- Cover for the left thigh of a standing robot figure. A steel post inside carries the robot; the cover bears only its neighbours' light shells, the push of the foam pads that press the bonded legs up against the waist plate, and knocks from chairs.
- Datum: floor and the robot's centre plane. x outward to the left, y ahead of the neck's axis, z up, in mm.
- Post: 30 x 30, upright through the whole thigh, centred at x 99, y 30. The cover is threaded on from above and takes its place from the post.
- Cable: 5 thick, with a small plug, running up at x 99, y 1.
- Below: the shin's flat top at z 528, from x 36 to 162 and y -39 to 114.
- Above: the pelvis's flat underside, which rises outward at 40 degrees from z 686 at the centre plane. It has a 72 hole round post and cable, centred at x 99, y 20.
- Keep x above 5, to clear the other leg.
- Wiped daily. 50 a year.

This is a large, closed, hollow shape that carries almost nothing, at 50 a year. Rotational moulding in PA6 gives it in one seamless piece with a 3 mm wall, from a mould far cheaper than an injection tool. The process wants round edges, so both ends have a 5 mm radius.

The ends are flat walls and not open rims. They match the shin's top and the sloping pelvis, and give each joint a wide face for adhesive.

The lower wall has a routed 30.6 mm square, which places the thigh on the post within 0.3 mm a side. A 19 mm hole behind it passes the cable and its plug. At the top a 72 mm hole clears both. It doesn't touch the post, so only one end has to fit.

Between them the section swells from about 138 mm wide at the knee to 170 near the hip, which keeps 13 mm from the centre plane.

CAD program (CadQuery, mm):

```python
"""Left thigh. Here x points to the robot's right, so the thigh lies at negative x."""

import math
import cadquery as cq

WALL = 3  # rotomoulded and formed shells
REACH = 300  # how far a through cut runs
LEG_X, LEG_Y, LEG_MID = 99, 30, 25  # the posts, and the legs' widest line
KNEE_Z = 528
HIP_Z = 686
HIP_SLOPE = 40
THIGH = [(515, 31, 167, -46, 117, 2.15), (560, 28, 170, -52, 116, 2.15), (600, 24, 174, -60, 115, 2.15), (650, 17, 180, -70, 113, 2.15),
         (700, 13, 184, -76, 112, 2.15), (750, 13, 184, -78, 110, 2.15), (800, 16, 181, -76, 105, 2.15), (860, 26, 172, -64, 92, 2.15)]
TUBE_CORNER = 3
POST = 30
CABLE_HOLE = 16
CABLE_OFFSET = 29
HIP_HOLE = 72


def sin(angle):
    return math.sin(math.radians(angle))


def cos(angle):
    return math.cos(math.radians(angle))


def tan(angle):
    return math.tan(math.radians(angle))


def running(lengths):
    """The distance along a path to each of its points."""
    run = [0]
    for length in lengths:
        run.append(run[-1] + length)
    return run


def span(run, s):
    """The index of the last point at or before distance s."""
    return sum(r <= s for r in run) - 1


def even(rows, step):
    """Rows at even steps, on curves that pass through the given ones and never overshoot them."""
    steps = [math.hypot(b[0] - a[0], max(abs(v - u) for u, v in zip(a[1:5], b[1:5]))) for a, b in zip(rows, rows[1:])]
    rates = [[(v - u) / h for u, v in zip(a, b)] for a, b, h in zip(rows, rows[1:], steps)]
    slopes = [rates[0], *([2 * p * q / (p + q) if p * q > 0 else 0 for p, q in zip(a, b)] for a, b in zip(rates, rates[1:])), rates[-1]]
    ends, count, out = running(steps), round(sum(steps) / step), []
    for s in (ends[-1] * i / count for i in range(count + 1)):
        k = min(span(ends, s), len(steps) - 1)
        t, h = (s - ends[k]) / steps[k], steps[k]
        out.append([(1 + 2 * t) * (1 - t) ** 2 * a + t * (1 - t) ** 2 * h * p + t * t * (3 - 2 * t) * b + t * t * (t - 1) * h * q
                    for a, b, p, q in zip(rows[k], rows[k + 1], slopes[k], slopes[k + 1])])
    return out


def ring(row, count, mid):
    """Evenly spaced points round one section. mid: its widest line."""
    z, x0, x1, y0, y1, n = row
    fine = []
    for k in range(721):
        c, s = cos(90 + k / 2), sin(90 + k / 2)
        reach = (abs(c) ** n + abs(s) ** n) ** (-1 / n)
        fine.append(((x0 + x1) / 2 + (x1 - x0) / 2 * c * reach, mid + (y1 - mid if s > 0 else mid - y0) * s * reach))
    run = running(math.dist(a, b) for a, b in zip(fine, fine[1:]))
    spots = [(span(run, s := run[-1] * (k + 0.5) / count), s) for k in range(count)]
    return [cq.Vector(*(a + (b - a) * (s - run[i]) / (run[i + 1] - run[i]) for a, b in zip(fine[i], fine[i + 1])), z) for i, s in spots]


def body(rows, inset, mid, step, count=32):
    """A smooth solid through rows along z. With inset: the room inside a wall of that thickness."""
    rings = [ring(row, count, mid) for row in even(rows, step)]
    last, sections = len(rings) - 1, []
    for i, points in enumerate(rings):
        below, above = rings[max(i - 1, 0)], rings[min(i + 1, last)]
        points = [p - (points[(j + 1) % count] - points[j - 1]).cross(above[j] - below[j]).normalized() * inset for j, p in enumerate(points)]
        if i in (0, last):
            level = sum(p.z for p in points) / count
            points = [cq.Vector(p.x, p.y, level) for p in points]
        edge = cq.Edge.makeSpline(points, periodic=True, parameters=list(range(count + 1)))
        sections.append(cq.Wire.assembleEdges([edge]))
    return cq.Solid.makeLoft(sections)


def thigh_body(inset=0):
    """The limb between the knee and hip planes, with round edges at its ends."""
    low, high = KNEE_Z + inset, HIP_Z - inset / cos(HIP_SLOPE)
    between = (
        cq.Workplane("XZ")
        .polyline([(0, low), (REACH, low), (REACH, high + REACH * tan(HIP_SLOPE)), (0, high)])
        .close()
        .extrude(REACH, both=True)
    )
    return (
        cq.Workplane(obj=body(THIGH, inset, LEG_MID, step=20))
        .intersect(between)
        .faces("%PLANE")
        .edges()
        .fillet(5 - inset)
    )


# A square that locates an end wall on its post, and the cable way behind it.
post_opening = (
    cq.Workplane("XY", origin=(LEG_X, LEG_Y, KNEE_Z))
    .box(POST + 0.6, POST + 0.6, 10)
    .edges("|Z")
    .fillet(TUBE_CORNER + 0.3)
)
cable_opening = (
    cq.Workplane("XY", origin=(LEG_X, LEG_Y - CABLE_OFFSET, KNEE_Z))
    .circle((CABLE_HOLE + 3) / 2)
    .extrude(5, both=True)
)

# Round the post and the cables, in the hip face.
HIP_FACE = cq.Plane(
    origin=(LEG_X, LEG_Y - 10, HIP_Z + LEG_X * tan(HIP_SLOPE)),
    xDir=(0, 1, 0),
    normal=(-sin(HIP_SLOPE), 0, cos(HIP_SLOPE)),
)
hip_opening = cq.Workplane(HIP_FACE).circle(HIP_HOLE / 2).extrude(5, both=True)

right_thigh = (
    thigh_body()
    .cut(thigh_body(WALL))
    .cut(post_opening)
    .cut(cable_opening)
    .cut(hip_opening)
)

result = right_thigh.mirror("YZ")
```
